This part covers the outer end of a robot's shoulder drive and completes the outside of the upper arm.

Datum: the shoulder axis; y outward, z along the arm, positions as (x, z).
- Arm casting: a flat seat at y = 146, bounded toward the arm by a wall of radius 86. M4 threads at (48, 61) and (−27, 73).
- The casting's outside has a radius of 88 at y = 96 and rounds over to a flat at y = 159, about 40 mm from the axis. The part should carry that surface on.
- Beneath, in a 142 mm bore through the seat: a metal plate with its face at y = 141, an M4 thread at (0, −66), and twelve screw heads, 8.5 mm across and 5 mm high, evenly spaced on a 132 mm circle, with the thread midway between two of them.
- It sees knocks, oil mist and IP40, but no working load.
- Needed: 1,000 a year, in the arm's white.

A thin shell that follows a curved surface, 1,000 times a year, is a moulding. ABS takes knocks and comes in the arm's white, so it needs no paint.

The wall follows the arm's outside. It is 2.4 mm thick on the face and along the casting's wall, and thickens to about 3.1 mm where the face rounds over to the rim. The edge stands 0.4 mm off the casting's wall at the seat, which hides small errors of both pieces. The face has a shallow dish, about 110 mm wide at its edge.

Two screws sit in round wells with a 2.5 mm floor. The third thread is 5 mm lower, in the metal plate, so its boss goes on down as a 9 mm foot to y = 141. That screw's well opens out at the rim, where the surface drops below the well's floor. The inside corners are rounded so that the plastic fills them and doesn't crack.

The part in CadQuery (millimetres):

```python
"""Shoulder cap."""

import math
import cadquery as cq

CLEAR = {2.5: 2.9, 3: 3.4, 4: 4.5, 5: 5.5, 6: 6.6, 10: 11}
DRAFT = 1.2  # degrees, on castings and mouldings
SLOPE = math.tan(math.radians(DRAFT))


def polar(r, angle, about=(0, 0)):
    return about[0] + r * math.cos(math.radians(angle)), about[1] + r * math.sin(math.radians(angle))


def slot(width, angle, spot, start, end):
    """A drafted slot that runs 20 from the spot (x, z) at that angle, width across at start."""
    middle, wide = polar(10, angle, spot), width + 2 * SLOPE * (end - start)
    return (
        cq.Workplane("XZ", origin=(0, start, 0))
        .pushPoints([middle])
        .slot2D(20 + width, width, angle)
        .workplane(offset=start - end)
        .pushPoints([middle])
        .slot2D(20 + wide, wide, angle)
        .loft(ruled=True)
    )


def post(d, tip, root, spot=(0, 0)):
    """A drafted boss or pin along y, d across at its tip."""
    height = abs(root - tip)
    way = cq.Vector(0, math.copysign(1, root - tip), 0)
    return cq.Workplane(obj=cq.Solid.makeCone(d / 2, d / 2 + SLOPE * height, height, cq.Vector(spot[0], tip, spot[1]), way))


def arc(r, first, last, count, about=(0, 0)):
    return [polar(r, first + (last - first) * k / (count - 1), about) for k in range(count)]


def inset(points, by):
    """An anticlockwise outline moved inward."""
    moved = []
    for k, p in enumerate(points):
        before, here, after = (cq.Vector(*points[j % len(points)]) for j in (k - 1, k, k + 1))
        a, b = here - before, after - here
        step = (a * (1 / a.Length ** 2) + b * (1 / b.Length ** 2)).normalized() * by
        moved.append((p[0] - step.y, p[1] + step.x))
    return moved


def spans(points, lengths):
    """The four control points of each span of the closed spline through points."""
    count = len(points)
    chords = [(points[(k + 1) % count] - points[k]) * (1 / h) for k, h in enumerate(lengths)]
    slopes = chords[:]
    for _ in range(12):
        for k in range(count):
            before, after = lengths[k - 1], lengths[k]
            pull = (chords[k - 1] * 3 - slopes[k - 1]) * after + (chords[k] * 3 - slopes[(k + 1) % count]) * before
            slopes[k] = pull * (1 / (2 * (before + after)))
    return [
        (points[k], points[k] + slopes[k] * (h / 3), points[(k + 1) % count] - slopes[(k + 1) % count] * (h / 3), points[(k + 1) % count])
        for k, h in enumerate(lengths)
    ]


def pillow(rim, top, y0, y1, fullness, wall=0):
    """A body that rises, with draft, from the outline rim at y0 and rounds over in a conic into the flat outline top at y1. With wall: the room inside."""
    y1 -= wall
    lean, lengths = wall + SLOPE * (y1 - y0), list(map(math.dist, rim, rim[1:] + rim[:1]))
    rows = [
        spans([cq.Vector(x, y, z) for x, z in inset(outline, by)], lengths)
        for outline, by, y in ((rim, wall, y0), (rim, lean, y1), (top, lean, y1))
    ]
    sections = []
    for k in range(SECTIONS):
        # closer together toward both ends of the conic
        t = (1 - math.cos(math.pi * k / (SECTIONS - 1))) / 2
        a, b, c = (1 - t) ** 2, 2 * t * (1 - t) * fullness, t ** 2
        total = a + b + c
        edges = [
            cq.Edge.makeBezier([p * (a / total) + q * (b / total) + r * (c / total) for p, q, r in zip(*net)])
            for net in zip(*rows)
        ]
        sections.append(cq.Wire.assembleEdges(edges))
    return cq.Workplane(obj=cq.Solid.makeLoft(sections))


SECTIONS = 25
ARM_LENGTH = 365
J3_AT = (0, ARM_LENGTH)
COVER_WALL = 2.4
COVER_FLOOR = 2.5  # under a cover screw's head
WELL_FILLET = 0.4  # round that floor, clear of the head
SEAM = 0.4
REDUCER_TOP = 42
END_PLATE = 5
J2_LEVEL = 94
ARM_WIDEST = 96
ARM_OUTER = 159
ARM_RIM = [*arc(88, 180, 360, 7), (89, 38), (90, 74), (90, 110), (89, 150), (87, 195), (83, 238), (79, 274), (75, 305), (72, 335), *arc(69.5, 0, 180, 7, J3_AT),
           (-65, 335), (-59, 305), (-54, 274), (-50, 238), (-48, 195), (-51, 150), (-58, 110), (-68, 74), (-81, 38)]
CAP_SEAT = 146
SHOULDER_CAP_R = 86
shoulder_cap_taps = [(48, 61), (-27, 73)]
SHOULDER_CAP_LOW_SCREW = (0, -66)


def arm_back(wall=0):
    return pillow(ARM_RIM, inset(ARM_RIM, 48), ARM_WIDEST, ARM_OUTER, 1.6, wall)


def screw_wells(spots, level, screw, toward):
    """Counterbores with their holes; toward gives each a direction in which it opens through the wall."""
    well, floor = 2 * screw + 0.6, level + COVER_FLOOR
    wells = []
    for spot, angle in zip(spots, toward):
        if angle is None:
            body = post(well, floor, level + 45, spot)
        else:
            body = slot(well, angle, spot, floor, level + 45)
        body = body.faces("<Y").edges().fillet(WELL_FILLET)
        wells.append(body.union(post(CLEAR[screw], level - 1, floor + 1, spot)).val())
    return cq.Workplane().newObject(wells)


def screw_bosses(spots, level, screw, toward):
    boss = 2 * screw + 4
    return cq.Workplane().newObject([slot(boss, angle, spot, level - 3, level + 45).val() for spot, angle in zip(spots, toward)])


def round_corners(form, before, tool, level, radius):
    """Rounds the corners, above a cover's seat, where the tool has met the faces of the form before it."""
    old = cq.Compound.makeCompound(before.edges().vals() + tool.edges().vals())
    corners = []
    for edge in form.edges().vals():
        middle = edge.positionAt(0.5)
        if middle.y > level and cq.Vertex.makeVertex(*middle.toTuple()).distance(old) > 1e-3:
            corners.append(edge)
    return cq.Workplane(obj=form.val().fillet(radius, corners))


def dish(d, level, tilt):
    """A shallow scoop in a cap, which fades out toward the middle of the arm."""
    return (
        cq.Workplane("YZ")
        .polyline([(0, 0), (0, d / 2), (12, d / 2 + 40), (12, 0)])
        .close()
        .revolve(360, (0, 0, 0), (1, 0, 0))
        .edges("<Y")
        .fillet(12)
        .rotate((0, 0, 0), (1, 0, 0), tilt)
        .translate((0, level, 0))
    )


def shoulder_cap_form(wall):
    spots = [*shoulder_cap_taps, SHOULDER_CAP_LOW_SCREW]
    arm = arm_back(wall)
    core = post(2 * (SHOULDER_CAP_R - SEAM - 0.4 - wall), ARM_OUTER + 5, CAP_SEAT - 2)
    form = arm.intersect(core, clean=False)
    if wall:
        form = round_corners(form, arm, core, CAP_SEAT, wall / 2)
    form = form.cut(dish(94, 156.2 - wall, -5.2), clean=False)
    if not wall:
        return form.cut(screw_wells(spots, CAP_SEAT, 4, [None, None, -90]), clean=False)
    bosses = screw_bosses(spots, CAP_SEAT, 4, [52, 110, -90])
    return round_corners(form.cut(bosses, clean=False), form, bosses, CAP_SEAT, wall / 3)


def shoulder_cap_foot():
    """The low screw's boss reaches down to the end plate."""
    foot = J2_LEVEL + REDUCER_TOP + END_PLATE
    x, z = SHOULDER_CAP_LOW_SCREW
    return (
        cq.Workplane("XY")
        .polyline([((CLEAR[4] + 0.4) / 2, foot), (9 / 2, foot), (9.3 / 2, CAP_SEAT), ((CLEAR[4] + 0.2) / 2, CAP_SEAT)])
        .close()
        .revolve(360, (0, 0, 0), (0, 1, 0))
        .translate((x, 0, z))
    )


above_seat = cq.Workplane("XZ", origin=(0, CAP_SEAT, 0)).rect(1200, 1200).extrude(CAP_SEAT - 200)

result = (
    shoulder_cap_form(0)
    .cut(shoulder_cap_form(COVER_WALL), clean=False)
    .intersect(above_seat, clean=False)
    .union(shoulder_cap_foot(), clean=False)
)
```
